- This part joins a gripper's sliding rack to a long finger rod that holds a microplate.
- Datum: on the rack's underside, midway between its two M3 threads; x along the rack, y toward the plate, z up.
- Rack: 8 mm square, centred on y 0, threads at x ±5. It ends at x 10.
- Finger rod: steel, 5 mm across and 90 mm long, along y at x 0, z -2. Its rear end is at y 35.5, and it must be replaceable.
- Gripping pin: at y 139.5. It presses with 15 N in work and 21 N stalled, along x, and carries half of a 0.6 kg rack.
- Gripper body: its end face is 16 mm from the datum in the middle position. The jaw moves 4 mm toward it and 6 mm away.
- Above: a fixed lid at z 8. Below: vial caps pass at z -8.
- Cleaned with 70% ethanol.
- 60 a year.

The jaw has to hold a thin rod firmly in a space only 16 mm high. It is milled from stainless 303, 20 mm wide and 13.5 mm high. That leaves 0.5 mm below the lid and 2 mm above the vials. With the jaw fully closed, 2 mm remains to the gripper body.

A 6 mm thick step reaches under the rack and takes two countersunk M3 screws from below, so no head hangs down toward the vials. The step's shoulder lies along the rack's side. When the motor stalls, the pin turns the jaw with 21 N x 140 mm = 2.9 N m, and the shoulder bears on the rack over the jaw's 20 mm width, so the screws don't resist this alone.

The rod sits 24 mm deep in a 5.1 mm hole. Two M3 set screws from above, 9 mm apart, press it down and let it be changed. The hole leaves 1.45 mm of steel beneath it, and the set screws press the rod against this wall. The front corners have 4 mm chamfers.

CAD program (OpenSCAD, mm):

```openscad
// Far jaw. The brief's datum lies at [0, 139.5, -8.04] here.
// z is up as in the brief, but x and y run the other way: y points away from the plate.

$fn = 96;
eps = 0.01;

CLEAR = 3.4;  // clearance hole of an M3 screw; a tapped hole has the screw's size
GRIP_GEAR = [0.5, 24];
BODY_Y = 130;
BODY_H = 14;
FINGER_Z = -10;
JAW_Y = 80;
JAW_TOPS = [4.5, -0.5];
JAW_W = 20;
RACK_SIDE = 8;
GRIP_PITCH_R = GRIP_GEAR[0] * GRIP_GEAR[1] / 2;
RACK_Y = GRIP_PITCH_R - GRIP_GEAR[0] + RACK_SIDE / 2;
RACK_SLOT = RACK_SIDE + 0.08;
RACK_Z = -(RACK_SIDE + RACK_SLOT) / 2;
JAW_SCREWS = [-5, 5];
ROD_SCREWS = [JAW_Y + 6, JAW_Y + 15];
ROD_Y = 14;
ROD_L = 90;

rack_y = BODY_Y + RACK_Y;
top = JAW_TOPS[1];
nose_chamfer = 4;

module body() {
    w = JAW_W / 2;
    c = nose_chamfer;
    y1 = rack_y + RACK_SIDE / 2;
    translate([0, 0, -BODY_H])
        linear_extrude(top + BODY_H)
            polygon([
                [-w + c, JAW_Y], [w - c, JAW_Y], [w, JAW_Y + c],
                [w, y1], [-w, y1], [-w, JAW_Y + c]
            ]);
}

// Blind hole up along z, with the cone of the drill's tip
module drilled(d, depth) {
    rotate_extrude()
        polygon([[0, -eps], [d / 2, -eps], [d / 2, depth], [0, depth + 0.3 * d]]);
}

// Clearance hole up along z, with the screw's head at the bottom
module countersink(screw, depth) {
    head = 1.12 * screw;
    translate([0, 0, -eps])
        cylinder(d = CLEAR, h = depth + eps);
    translate([0, 0, -eps])
        cylinder(r1 = head + 0.05 + eps, r2 = 0.05, h = head + eps);
}

difference() {
    body();

    // seat of the rack
    translate([-JAW_W, rack_y - RACK_SIDE / 2, RACK_Z])
        cube([2 * JAW_W, 200 - rack_y + RACK_SIDE / 2, 10 - RACK_Z]);

    for (x = JAW_SCREWS)
        translate([x, rack_y, -BODY_H])
            countersink(3, BODY_H);

    // bore of the rod
    translate([0, JAW_Y, FINGER_Z])
        rotate([-90, 0, 0])
            drilled(5.1, ROD_Y + ROD_L - JAW_Y + 1);

    // tapped holes that hold the rod
    for (y = ROD_SCREWS)
        translate([0, y, FINGER_Z + 0.5])
            cylinder(d = 3, h = top - FINGER_Z - 0.5 + eps);
}
```
